A row of battery cells, about 15 kg, is pushed end-on into a steel case and stays there for life. This part lies under the row.

- The row is 149 mm wide and 400.5 mm long over its metal end plates, whose outer corners have a 3 mm radius.
- It slides about 480 mm, once, along the flat top of a painted steel rail 80 mm wide. The rail's middle lies 27.5 mm to one side of the row's.
- A steel foot stands against each end of the row. Its underside is level with this part's, and its lower edge toward the row is rounded to 3.8 mm. The leading foot goes in first.
- It insulates the cans from the rail; the cells may be at 701 V to the case.
- Flame-retardant to V-0.
- 60,000 a year.

This sheet has two jobs, insulator and skid, and the second sets its thickness. I use 1.5 mm polycarbonate so that scratches from the rail on the way in do not reach the cans. The load itself is small: 15 kg over a strip some 74 mm wide and 376 long is about 0.005 MPa.

It is a plain rectangle of 400.5 x 149 mm, the full footprint of the row with its end plates. Its ends stop at the feet's rounded lower edges, so the leading foot meets any edge on the way in before the sheet does. The corners follow the plates' 3 mm radius.

Adhesive holds it to the cells' undersides, which leaves the sliding face free of screws and clips. Cutting from the roll on a steel-rule die is enough for such an outline.

CAD program (FreeCAD, mm):

```python
"""Floor liner. Thick enough to be the skid on which the row slides in, behind its steel foot."""

import FreeCAD as App
import Part
from FreeCAD import Vector

CELLS = 16
CELL_T = 22
CELL_W = 148
FILM = 0.5
SPACER_FITTED = 1.5
END_T, FLOOR_T = 1, 1.5
PITCH = CELL_T + SPACER_FITTED
ROW_L, ROW_W = CELLS * PITCH - SPACER_FITTED + 2 * END_T, CELL_W + 2 * FILM
PLATE_T = 12
PLATE_R = 3
BLOCK_L = ROW_L + 2 * PLATE_T
size = (BLOCK_L, ROW_W)
radius = PLATE_R
thickness = FLOOR_T

piece = Part.makeBox(*size, thickness, Vector(-size[0] / 2, -size[1] / 2, 0))
corners = [e for e in piece.Edges if e.BoundBox.ZLength > thickness / 2]
piece = piece.makeFillet(radius, corners)

result = piece
Part.show(result)
```
